Please design the shaft of a 1 kW servo motor running to 4,000 rpm; 20,000 a year. z is measured back from the mounting face.

The customer's hub needs a 1:10 taper, 16 mm at z = -18 and 28 mm long, a 5 mm key 20 mm long, and M10 x 1.25 out to z = -58. An oil seal for a 30 mm shaft lies at z = -3 to 4. The front bearing, 30 x 62 x 16, lies at z = 6 to 22 and must be fixed both ways, with a 30 x 1.5 circlip in front. The laminated core has a 34.00 mm bore, runs from z = 27.5 to 70.5 between two 2.5 mm balance rings, and is driven by a 5 x 5 x 40 key. The rear bearing, 20 x 47 x 14, is at z = 77 to 91. Behind it the encoder's coupling disc starts at z = 91.9, with a slot 3 wide and 2.3 deep.

Loads: 392 N sideways at z = -32, 490 N endways, 23.3 N m peak.

Everything slides on from one end or the other, so the diameters fall both ways from a 39 mm collar at z = 22 to 25. The collar stops the front bearing on one side and the first balance ring on the other.

C45 is strong enough. At the thin end of the taper's keyway the largest circle beneath it is 11 mm, where the whole 23.3 N m would give 89 MPa of shear. It also hardens by induction, which the seal's land needs. The shaft is turned from bar, milled, and ground between centres.

The bearing seats are 0.01 mm over size, with undercuts so the rings meet their shoulders. The core's seat is 34.035 mm for a press fit, with the key as a second path for the torque. The circlip groove lies directly in front of the bearing.

At the rear a 12 mm stub ends in a tenon 3.02 mm wide, tight in the coupling's slot so there is no backlash. The centre there lies sunk in a 7 mm bore, so milling the tenon doesn't spoil it. It is only 3 mm wide because it lies 2.9 mm down: a plain 60 degree point is then 6.3 mm wide at the bore's mouth and clears the rim. In a 5 mm centre the point would be 8.3 mm wide there, and would jam on the rim before it seats.

CAD program (FreeCAD, mm):

```python
"""Shaft."""

import FreeCAD as App
import Part
from FreeCAD import Vector
from math import radians, tan

LEAD_IN = 0.5
STACK_Z, STACK = 27.5, 43  # each stack is counted and pressed to this length within 0.3
TIP_Z, TAPER_Z, TAPER_D, TAPER = -58, (-46, -18), 16, 1 / 10  # servo shaft: taper 1:10 from 16
THREAD_D = 10
RELIEF_D = 8.2
RELIEF_W = 2.5
SHOULDER_D, SHOULDER_Z, LAND_Z = 22, -11, -4
KEY_W = 5
KEYWAY_L = 25
KEYWAY_FLOOR = 4.3
FRONT_BEARING, FRONT_BEARING_Z = (30, 62, 16), 6  # 6206
REAR_BEARING, REAR_BEARING_Z = (20, 47, 14), 77  # 6204
JOURNAL_FIT, UNDERCUT_W, UNDERCUT_DEPTH = 0.01, 1.5, 0.3  # k5
CLIP_GROOVE_D = 28.6
CLIP_GROOVE_W = 1.6
SHAFT_COLLAR_D, CORE_BORE, CORE_FIT, CORE_SEAT_END, STEP_D = 39, 34, 0.035, 75, 26
CORE_KEY_L = 40
CORE_KEYWAY_R = (14, 19.3)
BALANCE_T = 2.5
FRONT_BEARING_END = FRONT_BEARING_Z + FRONT_BEARING[2]
REAR_BEARING_END = REAR_BEARING_Z + REAR_BEARING[2]
STUB_D, STUB_BORE, STUB_Z = 12, 7, 91.5  # the shaft's rear end; its centre lies sunk in the bore
TENON_W, TENON_H, TENON_FIT = 3, 2.4, 0.02  # tight in the coupling's slot
END_Z = STUB_Z + TENON_H


def half_section(*points):
    """The half section of a round piece through points (r, z)."""
    corners = [Vector(r, 0, z) for r, z in points]
    return Part.Face(Part.makePolygon(corners + corners[:1]))


TAPER_TIP_D = TAPER_D - TAPER * (TAPER_Z[1] - TAPER_Z[0])
KEYWAY_Z = (TAPER_Z[0] + TAPER_Z[1]) / 2
CORE_SEAT_Z = (STACK_Z - BALANCE_T, CORE_SEAT_END)
STACK_MIDDLE = STACK_Z + STACK / 2
KEYWAYS = [(KEYWAY_Z, KEYWAY_L, KEYWAY_FLOOR), (STACK_MIDDLE, CORE_KEY_L, CORE_KEYWAY_R[0])]  # middle, length, floor
CENTRE_R = (2, 1.5)  # the 60 degree centres in the tip and in the encoder's end, where the point must clear the bore's mouth
CENTRE_DEPTH = [r / tan(radians(30)) for r in CENTRE_R]
CENTRE_Z = STUB_Z - 0.5


def shaft_front_line(stock=0):
    """The shaft from its tip to the collar; stock is left on the faces that are ground."""
    thread, land = THREAD_D / 2, (FRONT_BEARING[0] + JOURNAL_FIT) / 2 + stock
    return [(thread - 1, TIP_Z), (thread, TIP_Z + 1), (thread, TAPER_Z[0]), (TAPER_TIP_D / 2 + stock, TAPER_Z[0]), (TAPER_D / 2 + stock, TAPER_Z[1]), (TAPER_D / 2 + stock, SHOULDER_Z),
            (SHOULDER_D / 2 - LEAD_IN, SHOULDER_Z), (SHOULDER_D / 2, SHOULDER_Z + LEAD_IN), (SHOULDER_D / 2, LAND_Z), (land - stock - 0.8, LAND_Z), (land, LAND_Z + 2), (land, FRONT_BEARING_END),
            (SHAFT_COLLAR_D / 2 - 0.3, FRONT_BEARING_END), (SHAFT_COLLAR_D / 2, FRONT_BEARING_END + 0.3), (SHAFT_COLLAR_D / 2, CORE_SEAT_Z[0])]


def shaft_rear_line(stock=0):
    """The shaft from the encoder's end to the collar"""
    journal, core = (REAR_BEARING[0] + JOURNAL_FIT) / 2 + stock, (CORE_BORE + CORE_FIT) / 2 + stock
    return [(STUB_D / 2 - 0.3, END_Z), (STUB_D / 2, END_Z - 0.3), (STUB_D / 2, STUB_Z), (journal - stock - LEAD_IN, STUB_Z), (journal, REAR_BEARING_END), (journal, REAR_BEARING_Z),
            (STEP_D / 2, REAR_BEARING_Z), (STEP_D / 2, CORE_SEAT_Z[1]), (core - stock - LEAD_IN, CORE_SEAT_Z[1]), (core, CORE_SEAT_Z[1] - 1), (core, CORE_SEAT_Z[0])]


SHAFT_GROOVES = [(RELIEF_D, TAPER_Z[0] - RELIEF_W, RELIEF_W), (CLIP_GROOVE_D, FRONT_BEARING_Z - CLIP_GROOVE_W, CLIP_GROOVE_W),
                 (FRONT_BEARING[0] - 2 * UNDERCUT_DEPTH, FRONT_BEARING_END - UNDERCUT_W, UNDERCUT_W), (REAR_BEARING[0] - 2 * UNDERCUT_DEPTH, REAR_BEARING_Z, UNDERCUT_W)]


def tenon_flats():
    """What is milled away below z = 0 to leave a tenon along x, with its lead-in."""
    flank = (TENON_W + TENON_FIT) / 2
    points = [(flank - 0.3, 0), (flank, -0.3), (flank, -TENON_H), (STUB_D, -TENON_H), (STUB_D, 0), (flank - 0.3, 0)]
    profile = Part.Face(Part.makePolygon([Vector(-STUB_D, y, z) for y, z in points]))
    flat = profile.extrude(Vector(2 * STUB_D, 0, 0))
    return [flat, flat.mirror(Vector(0, 0, 0), Vector(0, 1, 0))]


def slot(z, length, floor):
    """A round-ended keyway along z, from its floor outwards along x."""
    r, half = KEY_W / 2, (length - KEY_W) / 2
    a, b = Vector(floor, -r, z - half), Vector(floor, -r, z + half)
    c, d = Vector(floor, r, z + half), Vector(floor, r, z - half)
    outline = [Part.LineSegment(a, b), Part.Arc(b, Vector(floor, 0, z + half + r), c),
               Part.LineSegment(c, d), Part.Arc(d, Vector(floor, 0, z - half - r), a)]
    return Part.Face(Part.Wire([line.toShape() for line in outline])).extrude(Vector(KEY_W, 0, 0))


AXIS = (Vector(0, 0, 0), Vector(0, 0, 1))

shaft = half_section((0, TIP_Z + CENTRE_DEPTH[0]), (CENTRE_R[0], TIP_Z), *shaft_front_line(), *shaft_rear_line()[::-1],
                     (STUB_BORE / 2, END_Z), (STUB_BORE / 2, CENTRE_Z), (CENTRE_R[1], CENTRE_Z), (0, CENTRE_Z - CENTRE_DEPTH[1])).revolve(*AXIS, 360)
for d, z, width in SHAFT_GROOVES:
    groove = half_section((d / 2, z), (d / 2 + 2, z), (d / 2 + 2, z + width), (d / 2, z + width))
    shaft = shaft.cut(groove.revolve(*AXIS, 360))
for flat in tenon_flats():
    shaft = shaft.cut(flat.translated(Vector(0, 0, END_Z)))
# The keyway in the taper, and the one under the core
for z, length, floor in KEYWAYS:
    shaft = shaft.cut(slot(z, length, floor))

result = shaft.removeSplitter()
Part.show(result)
```
